Design the upper plate of a six-rotor drone's hub; we need 2,000 a year. Datum: hub centre, x right, y to the nose.

Six 12 mm square arm tubes lie under it, every 60° from +x, starting at 45 mm radius. Each has an M3 bolt at 52 mm. The arms at 0° and 180° have a second at 75 mm. On the other four, the second bolt swings 60° about the first, at 23 mm radius, toward the nearer side arm, and must stop at both ends.

More M3 bolts pass at (±40, 7), (±26, −19) and (±26, −72). Below, live sockets, fuses and solder pads fill x ±20, y −33 to 4; they are reached from above with the hub closed. A 32 × 50 mm controller sticks on at (0, 33).

Each rotor lifts 9.3 N at 350 mm radius. Parts on the folding arms sweep to 84 mm from the centre.

The plate has to hold six arms, guide four of them and leave the electrics open. It is flat, so I rout it from 1.5 mm phenolic laminate, which doesn't conduct beside live pads.

A 164 mm disc clears the swinging parts by 2 mm and bears on each tube from 45 to 82 mm radius. One rotor then presses the rim with 9.3 × 305 / 37 = 77 N.

The bolt holes are 3.2 mm. Four arc slots of the same width, at 23 mm radius about their pivots, guide the swinging bolts, and their ends are the stops.

A 43 × 42 mm window centred at y = −13 opens over the sockets and fuses. It leaves 2.9 mm of plate beside the bolt holes at (±26, −19). Its front edge is at y = 8, where the controller begins.

There are also four 10 mm holes, one of 8 mm behind the window and one of 3.2 mm at the nose.

CAD program (build123d, mm):

```python
"""Top plate."""

import math
from build123d import *

SIDES = (-1, 1)
M3_CLEAR = 3.2
PLATE_T = 1.5
ARMS = range(1, 7)
ARM_ANGLE = {n: 120 - 60 * n for n in ARMS}
SIDE_ARMS = (2, 5)
FOLD_WAY = {1: -1, 3: 1, 4: -1, 6: 1}
FOLD = 60
PIVOT_R, CLAMP_R = 52, 75
HUB_D = 164
DECK_HOLE_D, DECK_HOLES = 10, [(s * 34, y) for s in SIDES for y in (20, 35)]
HUB_WINDOW, HUB_WINDOW_Y = (43, 42, 4), -13  # over the power board's sockets, fuses and battery pads
TAIL_HOLE_D, TAIL_HOLE_Y, NOSE_HOLE_Y = 8, -50, 77
GEAR_Y = -71
LEG_PITCH = 142
LEG_OFFSET = 6
CROSS_Y = [GEAR_Y + s * (LEG_PITCH / 2 - LEG_OFFSET) for s in (1, -1)]
SPAR_RIM_Y = -72
SPAR_X = PIVOT_R / 2
GEAR_BOLT_X, GEAR_BOLT_Y = 40, 13
GEAR_BOLTS = [(s * x, e * GEAR_BOLT_Y) for x, e in ((GEAR_BOLT_X, 1), (SPAR_X, -1), (SPAR_X, 1)) for s in SIDES]
HUB_BOLTS = [(x, CROSS_Y[0] + y) for x, y in GEAR_BOLTS[:4]]
RIM_BOLTS = [(s * SPAR_X, SPAR_RIM_Y) for s in SIDES]


def polar(r, angle):
    return r * math.cos(math.radians(angle)), r * math.sin(math.radians(angle))


def hub_outline():
    """The disc with its bolt holes, the slots that the folding arms' outer bolts run in, and four open holes."""
    with BuildSketch() as plan:
        Circle(HUB_D / 2)
        with Locations(*[polar(PIVOT_R, ARM_ANGLE[n]) for n in ARMS], *[polar(CLAMP_R, ARM_ANGLE[n]) for n in SIDE_ARMS]):
            Circle(M3_CLEAR / 2, mode=Mode.SUBTRACT)
        for n, way in FOLD_WAY.items():
            with BuildLine(mode=Mode.PRIVATE):
                swing = CenterArc(polar(PIVOT_R, ARM_ANGLE[n]), CLAMP_R - PIVOT_R, ARM_ANGLE[n], way * FOLD)
            SlotArc(swing, M3_CLEAR, mode=Mode.SUBTRACT)
        with Locations(*DECK_HOLES):
            Circle(DECK_HOLE_D / 2, mode=Mode.SUBTRACT)
        with Locations(*HUB_BOLTS, *RIM_BOLTS):
            Circle(M3_CLEAR / 2, mode=Mode.SUBTRACT)
    return plan.sketch


with BuildPart() as plate:
    with BuildSketch():
        add(hub_outline())
        with Locations((0, HUB_WINDOW_Y)):
            RectangleRounded(*HUB_WINDOW, mode=Mode.SUBTRACT)
        with Locations((0, TAIL_HOLE_Y)):
            Circle(TAIL_HOLE_D / 2, mode=Mode.SUBTRACT)
        with Locations((0, NOSE_HOLE_Y)):
            Circle(M3_CLEAR / 2, mode=Mode.SUBTRACT)
    extrude(amount=PLATE_T)

result = plate.part
```
